A DN50 gate valve's stem turns but does not rise: it drives a nut that carries the wedge. Heights are from the top of its lower thrust washer. Between that washer and the upper one there is 8.25 mm, in a 32 mm pocket, and 0.1 to 0.3 mm of play is wanted. Seals and dirt lips for a 20 mm shaft lie from −11 to 53 mm.

The nut, left-hand Tr18x4 and 22 mm high, stands with its underside at −109 mm when shut and −56 when open. The bore's crown is at −117, and nothing may hang into it. A handwheel's hub sits from 67 to 91 mm on a tapered square, 14.3 mm at the tip and 3° a side, held by an M8x20 screw through 5.8 mm of parts.

The wheel gives up to 40 N·m, which makes 13 kN of thrust and 23 N·m in the thread. The lower end stands in water or sewage. Yearly need: 5,000.

Stainless 420 resists the water and is strong, and the shape is turned from bar in two holdings. One piece carries collar, thread and square, so nothing can work loose inside the valve.

The collar is 31.8 mm wide and 8 mm high, which leaves 0.25 mm of play. The shaft is 19.92 mm at the seals. The thread runs down to −112 mm: the tip's chamfer ends just below the shut nut, so the nut is fully engaged, and the tip stays 5 mm above the bore.

A 13.3 mm neck lets the threading tool run out. It is the weakest section: 13.3 kN gives 96 MPa and 23 N·m gives 50 MPa of shear, together about 130 MPa.

At the top, at 89 mm, four flats are side-milled with the 3° taper. They run straight for 25 mm, more than the hub covers, and end in the cutter's radius. The M8 hole is tapped 20 mm deep.

The model, in build123d:

```python
"""Stem."""

from math import radians, tan
from build123d import *

STEM_D, PLAY, STEM_TOP, STEM_TIP = 20, 0.08, 89, -112
COLLAR_D = 31.8
COLLAR_H = 8
SQUARE, SQUARE_L, SQUARE_TAPER, RUN_OUT = 14.3, 29, 3, 8
TR_D, TR_PITCH, TR_END, TR_RELIEF, TR_NECK = 18, 4, -22, 6, 13.3  # ISO 2904 Tr18x4, left hand
TR_ROOT = 13.5
TR_BORE = 14
TR_GAP = 1.5
WHEEL_SCREW = 8
STEM_TAP = 20
STEM_PILOT = 6.8
STEM_DRILL = 24
SHAFT_D = STEM_D - PLAY


def rise(run, angle):
    return run * tan(radians(angle))


def turned(points, plane=Plane.XZ, axis=Axis.Z):
    """A body of revolution from its (radius, height) corners."""
    with BuildPart() as part:
        with BuildSketch(plane):
            Polygon(*points, align=None)
        revolve(axis=axis)
    return part.part


def tapped(d, depth, pilot, pilot_depth):
    """A blind tapped hole down from z = 0, with the drill's point."""
    return turned([(0, 0), (d / 2, 0), (d / 2, -depth), (pilot / 2, -depth), (pilot / 2, -pilot_depth), (0, -pilot_depth - rise(pilot / 2, 20))])


def thread_turn(floor, mouth, gap):
    """One left-hand turn of a 30 degree groove, which starts on +x at z = 0."""
    wide = gap / 2 + rise(abs(mouth - floor), 15)
    with BuildPart() as part:
        with BuildLine():
            Helix(TR_PITCH, TR_PITCH, TR_BORE / 2, lefthand=True)
        with BuildSketch(Plane.XZ):
            Polygon((floor, -gap / 2), (mouth, -wide), (mouth, wide), (floor, gap / 2), align=None)
        sweep(is_frenet=True)
    return part.part


r, tr, root, collar, relief = SHAFT_D / 2, TR_D / 2, TR_ROOT / 2, COLLAR_D / 2, TR_END + TR_RELIEF
neck, groove = TR_NECK / 2, thread_turn(root, tr + 0.3, TR_GAP)
with BuildPart() as part:
    add(turned([(0, STEM_TIP), (root - 0.5, STEM_TIP), (tr, STEM_TIP + tr - root + 0.5), (tr, TR_END - tr + neck), (neck, TR_END),
                (neck, relief), (tr, relief), (r, relief + 3), (r, 0), (collar, 0), (collar, COLLAR_H), (r, COLLAR_H), (r, STEM_TOP - 2),
                (r - 1, STEM_TOP), (0, STEM_TOP)]))
    for z in range(STEM_TIP - TR_PITCH, TR_END + 1, TR_PITCH):
        add(groove.moved(Pos(0, 0, z)), mode=Mode.SUBTRACT)
    with BuildSketch(Plane.XZ) as flat:  # a flat of the tapered square, and the cutter's run-out
        with Locations(Location((SQUARE / 2, STEM_TOP), SQUARE_TAPER)):
            with Locations((RUN_OUT, 0)):
                SlotCenterToCenter(2 * SQUARE_L - RUN_OUT, 2 * RUN_OUT, rotation=90)
    cut = extrude(amount=STEM_D, both=True, mode=Mode.PRIVATE)
    with PolarLocations(0, 4):
        add(cut, mode=Mode.SUBTRACT)
    add(tapped(WHEEL_SCREW, STEM_TAP, STEM_PILOT, STEM_DRILL).moved(Pos(0, 0, STEM_TOP)), mode=Mode.SUBTRACT)

result = part.part
```
